The control pod of a bench shaker overhangs the front of its steel base plate, and this hidden bracket carries it. Positions are from the pod's middle, the plate's front edge and the plate's top.
- Pod: the underside of its flat top is 93 mm up. Three M4 screws come down through it, 42.5 mm ahead of the edge and 119 mm apart.
- The pod's top begins to slope down 57 mm ahead of the edge.
- Plate: two M4 threads, 33.5 mm behind the edge, at ±90 mm.
- A side rail's foot, 4 mm high, starts 115.5 mm to the right; its upper ledge starts at 129.5 mm. The front rail ends 135 mm to the left.
- The display cable passes from the plate's side into the pod, 15 mm right of the middle and 38 mm up.
- Keys are pressed with about 4.3 N, up to 120 mm ahead of the edge.
- Make 400 a year.

The bracket links a horizontal seat 93 mm up to the plate behind it, so a Z of folded sheet does the job: a foot reaching 40 mm back, an upright and a shelf reaching forward under the pod's top. It is cut by laser from DC01 steel, 3.42 mm thick, and bent twice.

It is 254 mm wide to span the three pod screws, 238 mm from first to last. These enter clinch nuts pressed into 5.4 mm holes in the shelf, so no nut has to be held under it once the pod is on.

A window of 120 × 56 mm in the upright lets the display cable through. The load is small: a key press bends the upright with 4.3 × 120 = 516 N mm. Even beside the window, where about 121 mm of width is left, that makes some 2 MPa.

The lower right corner is cut away and clears the side rail's foot by 1 mm.

The part in OpenSCAD (millimetres):

```openscad
// Pod bracket, placed as in the whole machine: the pod's middle is at x = 160,
// the plate's front edge at y = -323.5 and the plate's top at z = 32; ahead is -y.

$fn = 96;

HEAVY = 3.42;
M4_CLEAR = 4.5;
CLINCH_HOLE = 5.4;
NOSE_X = 337.5;
WALL = 3;
CHASSIS_TOP = 32;
BASE_TOP = 128;
FOOT = 62;
POD_X = 160;
POD_SEAM = -376;
STRIP_SCREW_Y = -366;
STRIP_PITCH = 119;
BRACKET_Y = -322;
BRACKET_FOOT = 40;
BRACKET_SCREWS = [for (dx = [-90, 90]) [POD_X + dx, -290]];
STRIP_SCREWS = [for (i = [-1:1]) [POD_X + i * STRIP_PITCH, STRIP_SCREW_Y]];

top = BASE_TOP - WALL;
half = STRIP_PITCH + 8;
eps = 0.01;

// Points of an arc about c, from angle a to angle b.
function arc(c, r, a, b, n = $fn / 4) =
    [for (i = [0:n]) c + r * [cos(a + (b - a) * i / n), sin(a + (b - a) * i / n)]];

// The section of the bent sheet, in y and z; the inside radius is the sheet's thickness.
module bent(t) {
    low = [BRACKET_Y + t, CHASSIS_TOP + 2 * t];
    high = [BRACKET_Y - 2 * t, top - 2 * t];
    polygon(concat(
        [[BRACKET_Y + BRACKET_FOOT, CHASSIS_TOP + t]],
        arc(low, t, 270, 180),
        arc(high, 2 * t, 0, 90),
        [[POD_SEAM + 1, top], [POD_SEAM + 1, top - t]],
        arc(high, t, 90, 0),
        arc(low, 2 * t, 180, 270),
        [[BRACKET_Y + BRACKET_FOOT, CHASSIS_TOP]]
    ));
}

module holes(z, points, d, depth = 8) {
    for (p = points)
        translate([p[0], p[1], z])
            cylinder(d = d, h = 2 * depth, center = true);
}

difference() {
    translate([POD_X - half, 0, 0])
        rotate([90, 0, 90])
            linear_extrude(2 * half)
                bent(HEAVY);

    translate([NOSE_X - FOOT - 1, BRACKET_Y - 10, 0])
        cube([FOOT + 1, BRACKET_FOOT + 10 + eps, 55]);

    translate([POD_X, BRACKET_Y + HEAVY, 80])
        rotate([90, 0, 0])
            linear_extrude(2 * HEAVY + eps)
                offset(r = 10)
                    square([120 - 2 * 10, 56 - 2 * 10], center = true);

    holes(top, STRIP_SCREWS, CLINCH_HOLE);
    holes(CHASSIS_TOP, BRACKET_SCREWS, M4_CLEAR);
}
```
